Design the shaft of a small ball screw drive. Set x = 0 at the inner face of its thrust bearing pair, positive towards the motor.

- Pair: 10 mm bore, x 0 to 16; then a collar to 24 and an M10×1 locknut to 31.
- Coupling: plain 8 mm h7, x 32 to 46.
- Housing seal: runs on 14 mm, x −5 to −2.
- Far bearing: 10 mm bore, x −255 to −247, held outside by a 1 mm retaining ring.
- Nut: right-hand, 10 mm lead, 3.175 mm balls on a 15.5 mm circle. It and its groove wiper work up to x −48.
- Carriage seals: wipe a 15 mm diameter. The far one also follows the groove, to x −246. The near one reaches −24 in the normal stroke.

The nut is wound on from the far end. The shaft must be held while the locknut is tightened. It sees 2,730 N either way, 5 N m and 4,200 rpm. We need 3,000 yearly.

Lead accuracy and a hard groove pull against each other, since quenching distorts a cut thread. I start from shaft bar that is already hard to 2 mm deep and ground, and turn the groove with CBN. It is about 1.4 mm deep, so its root is still in hard steel. Lapping finishes it, and the journals are ground.

The groove runs out through the far end, so the nut winds on there. It stops at x = −29.5, well past the wiper's reach. Two flats, 12 mm across, lie from −17 to −7 for a spanner, beyond the near seal's normal stroke.

From the 15 mm screw the shaft steps down to a 14 mm seal land, a 10 mm journal and the 8 mm input. The step at x = 0 takes thrust towards the motor; the locknut takes the other way. The weakest section in that pull is the 8.5 mm thread undercut, at 2,730 / 56.7 = 48 MPa. Torsion in the input end is 50 MPa.

The part in CadQuery (millimetres):

```python
"""Screw shaft. Ball screw with its journals, locknut thread, spanner flats and input end.

X runs along the shaft's axis toward the motor. The inner face of the thrust bearing pair, the brief's x = 0, is at x = 126 here.
"""

import math
import cadquery as cq

EDGE = 0.5
RAIL_L = 240
CONTACT_ANGLE, BALL_PLAY = 45, 0.003  # the play is set by the choice of ball gauge
SCREW_D = 15
LEAD = 10
SCREW_BALL_D, BALL_CIRCLE_R, LOADED_TURNS = 3.175, 7.75, 2.5
ARCH_R, ARCH_FROM, ARCH_TO = 1.72, 32, 55  # flanks of the Gothic arch, in degrees from its root
ROOT_W = 1.3  # the root is relieved, and holds grease
GROOVE_END_X = 96.5
FLATS_X, FLATS_L, FLATS_AF, FLATS_ANGLE = 114, 10, 12, 40
INPUT_D, INPUT_X, TIP_X = 8, 158, 172  # h7, for a clamp coupling
JOURNAL_D, SEAL_LAND_D = 10, 14  # h5 under the bearing pair
IDLE_JOURNAL_D = JOURNAL_D + 0.01  # m5, pressed into the idle bearing
THREAD_X = 149
UNDERCUT_W = 2
UNDERCUT_D = 8.5
CLIP_GROOVE_D = 9.6
CLIP_GROOVE_W = 1.1
CLIP_LAND = 1.2
BEARING_W = 8
IDLE_BEARING_IN = 1
SHOULDER_X = 6
SLIDER_X = 7.5
POCKET_X = -12
RAIL_END = RAIL_L / 2
IDLE_SHOULDER_X = -RAIL_END - IDLE_BEARING_IN
CLIP_X = IDLE_SHOULDER_X - BEARING_W
TAIL_X = CLIP_X - CLIP_GROOVE_W - CLIP_LAND
PAIR_X = RAIL_END + SHOULDER_X
LEAD_ANGLE = math.atan(LEAD / (2 * math.pi * BALL_CIRCLE_R))
HALF_CIRCUIT = LOADED_TURNS * LEAD / 2
NUT_PHASE_X = POCKET_X + HALF_CIRCUIT  # where the groove passes the +y side
SHAFT_PHASE_X = SLIDER_X + NUT_PHASE_X + LEAD * FLATS_ANGLE / 360
SIDES = (1, -1)


def arch_centre(way):
    """How far a flank's centre lies from the ball's, along the screw and across it; the lead stretches the ball's track to an ellipse."""
    sin, cos = math.sin(math.radians(CONTACT_ANGLE)), math.cos(math.radians(CONTACT_ANGLE))
    short = SCREW_BALL_D / 2
    long = short * math.sqrt(1 + math.tan(LEAD_ANGLE) ** 2 * BALL_CIRCLE_R / (BALL_CIRCLE_R + way * short * cos))
    reach = math.hypot(long * sin, short * cos)
    return (ARCH_R - BALL_PLAY - long ** 2 / reach) * sin, (ARCH_R - BALL_PLAY - short ** 2 / reach) * cos


def on_arch(way, angle):
    """A point of a flank, so many degrees from the root: its radius, and its distance from the groove's middle."""
    along, across = arch_centre(way)
    angle = math.radians(angle)
    return BALL_CIRCLE_R + way * (ARCH_R * math.cos(angle) - across), ARCH_R * math.sin(angle) - along


def on_slope(way, angle, half):
    """The groove's radius where it is 2 x half wide, on the straight flank that meets the arch at that angle."""
    r, across = on_arch(way, angle)
    return r + way * (across - half) * math.tan(math.radians(ARCH_TO))


def groove_turn(way):
    """One turn of ball groove about X, from the +y side at x = 0; way is -1 in the shaft and 1 in the nut."""
    (low_r, low), (high_r, high) = on_arch(way, ARCH_FROM), on_arch(way, ARCH_TO)
    mid_r, mid = on_arch(way, (ARCH_FROM + ARCH_TO) / 2)
    rim = 0.75 * SCREW_BALL_D
    root_r, rim_r = on_slope(way, ARCH_FROM, ROOT_W / 2), on_slope(way, ARCH_TO, rim)
    turn = (
        cq.Workplane("XZ")
        .moveTo(high_r, -high)
        .lineTo(rim_r, -rim)
        .lineTo(rim_r, rim)
        .lineTo(high_r, high)
        .threePointArc((mid_r, mid), (low_r, low))
        .lineTo(root_r, ROOT_W / 2)
        .lineTo(root_r, -ROOT_W / 2)
        .lineTo(low_r, -low)
        .threePointArc((mid_r, -mid), (high_r, -high))
        .close()
        .sweep(cq.Wire.makeHelix(LEAD, LEAD, BALL_CIRCLE_R), isFrenet=True)
    )
    return turn.val().moved(cq.Location(cq.Plane.named("YZ")))


def on_helix(x, phase_x):
    """The place of a groove turn that starts at x."""
    return cq.Location((x, 0, 0), (1, 0, 0), (x - phase_x) / LEAD * 360 % 360)


r, land, journal, tail, tip = SCREW_D / 2, SEAL_LAND_D / 2, JOURNAL_D / 2, IDLE_JOURNAL_D / 2, INPUT_D / 2
turns = math.ceil((GROOVE_END_X - IDLE_SHOULDER_X + ARCH_R) / LEAD)
shaft = (
    cq.Workplane("XY")
    .polyline([
        (TAIL_X, 0), (TIP_X, 0), (TIP_X, tip - EDGE), (TIP_X - EDGE, tip), (INPUT_X, tip), (INPUT_X, journal - EDGE),
        (INPUT_X - EDGE, journal),
        (THREAD_X, journal), (THREAD_X, UNDERCUT_D / 2),
        (THREAD_X - UNDERCUT_W, UNDERCUT_D / 2), (THREAD_X - UNDERCUT_W, journal),
        (PAIR_X, journal), (PAIR_X, land - EDGE), (PAIR_X - EDGE, land), (RAIL_END, land),
        (RAIL_END - EDGE, r), (IDLE_SHOULDER_X + EDGE, r), (IDLE_SHOULDER_X, r - EDGE), (IDLE_SHOULDER_X, tail),
        (CLIP_X, tail), (CLIP_X, CLIP_GROOVE_D / 2),
        (CLIP_X - CLIP_GROOVE_W, CLIP_GROOVE_D / 2), (CLIP_X - CLIP_GROOVE_W, tail),
        (TAIL_X + EDGE, tail), (TAIL_X, tail - EDGE),
    ])
    .close()
    .revolve(360, (0, 0, 0), (1, 0, 0))
)
for s in SIDES:
    shaft = shaft.cut(cq.Workplane("XY", origin=(FLATS_X, 0, s * (FLATS_AF + r) / 2)).box(FLATS_L, SCREW_D, r))
groove = groove_turn(-1)
for k in range(1, turns + 1):
    shaft = shaft.cut(cq.Workplane(obj=groove.moved(on_helix(GROOVE_END_X - k * LEAD, SHAFT_PHASE_X))), clean=False)

result = shaft
```
